This hollow shaft joins a frameless motor to a strain wave reducer and lets a standing 22 mm cable guard pass through it, at up to 2,250 rpm and 1.9 N m peak. From its lower end it carries an encoder ring of 29 mm bore at 0 to 8 mm, bearings of 30 × 42 × 7 mm at 17 to 24 and 56 to 63 mm, the motor's rotor of 32.04 mm bore at 33 to 49 mm, a lip seal for a 30 mm shaft at 66 to 70 mm, the wave generator at 71 to 83 mm, with a 29 mm bore and a flat 13.63 mm from the axis, and a lip seal for a 26 mm shaft at 102 to 106 mm. The seals hold the reducer's grease in, a bush begins 0.2 mm above the upper one, and 300 shafts are needed a year.

The order of the neighbours gives a stepped shaft that is largest in the middle, so everything slides on from its own end. I turn it from 303 stainless bar, which cuts freely and doesn't rust under the seals. It is softer than the 45 HRC usual under lip seals, so wear there is to be tested.

The bore is 23.5 mm, 0.75 mm clear of the guard all round. Encoder ring and wave generator sit on 28.97 mm, the bearings on 30 mm and the rotor on 32 mm. A 33.5 mm collar from 49 to 56 mm stops the rotor on one side and the upper bearing on the other.

A milled flat at 13.6 mm drives the wave generator. The wall there is still 1.85 mm, and 1.9 N m gives about 1 MPa. Above it the shaft goes on as a 26 mm pipe with a 1.25 mm wall. It ends at 105.5 mm, inside the upper seal and short of the bush.

CAD program (build123d, mm):

```python
"""Turn rotor shaft."""

from build123d import *

PLATE_Z, PLATE_T = 52, 18
PLATE_TOP = PLATE_Z + PLATE_T
HOUSING_Z = PLATE_TOP - 2
HOUSING_H = 44
REDUCER_Z = HOUSING_Z + HOUSING_H
FOOT_Z = REDUCER_Z + 34
ENCODER_H = 8
ROTOR_BORE = 23.5
ROTOR_FLAT = 13.6
ENCODER_Z = PLATE_Z - ENCODER_H
WAVE_Z, WAVE_H = REDUCER_Z + 3, 12
LOWER_SEAL, UPPER_SEAL, LIP_SEAL_W = (30, 37), (26, 34), 4      # shaft and seat of the lip seals that keep the reducer's grease in
CUT = Mode.SUBTRACT


def rounded(*corners):
    """A polygon of corners (x, y) or (x, y, radius)."""
    with BuildSketch() as shape:
        Polygon(*[c[:2] for c in corners], align=None)
        for x, y, r in (c for c in corners if len(c) == 3):
            fillet(shape.vertices().sort_by_distance((x, y, 0))[0], r)
    return shape.sketch


def oblong(x0, y0, x1, y1, r=0):
    return rounded(*[(x, y, r) if r else (x, y) for x, y in ((x0, y0), (x1, y0), (x1, y1), (x0, y1))])


def half_section(corners):
    """The half section of a round piece in the XZ plane, from corners (diameter, z) or (diameter, z, chamfer)."""
    with BuildSketch(Plane.XZ) as shape:
        Polygon(*turned_points(corners), align=None)
    return shape.sketch


def turned_points(corners):
    spots, points = [Vector(c[0] / 2, c[1]) for c in corners], []
    for k, (corner, here) in enumerate(zip(corners, spots)):
        if len(corner) == 2:
            points.append(here)
        else:
            points += [here + (spots[n % len(spots)] - here).normalized() * corner[2] for n in (k - 1, k + 1)]
    return [(p.X, p.Y) for p in points]


WAVE_SEAT, ROTOR_H = WAVE_Z - ENCODER_Z, FOOT_Z + LIP_SEAL_W - 0.5 - ENCODER_Z
ROTOR_SECTION = [(ROTOR_BORE, 0, 0.5), (28.97, 0, 0.5), (28.97, ENCODER_H), (30, ENCODER_H, 0.2), (30, 24), (32, 24, 0.3), (32, 49), (33.5, 49), (33.5, 56), (LOWER_SEAL[0], 56),
                 (LOWER_SEAL[0], WAVE_SEAT, 0.3), (28.97, WAVE_SEAT), (28.97, WAVE_SEAT + WAVE_H, 0.5), (UPPER_SEAL[0], WAVE_SEAT + WAVE_H), (UPPER_SEAL[0], ROTOR_H, 0.5), (ROTOR_BORE, ROTOR_H, 0.3)]

with BuildPart() as part:
    revolve(half_section(ROTOR_SECTION), Axis.Z)
    extrude(Pos(Z=WAVE_SEAT) * oblong(ROTOR_FLAT, -10, 16, 10), WAVE_H, mode=CUT)      # drives the wave generator

result = part.part
```
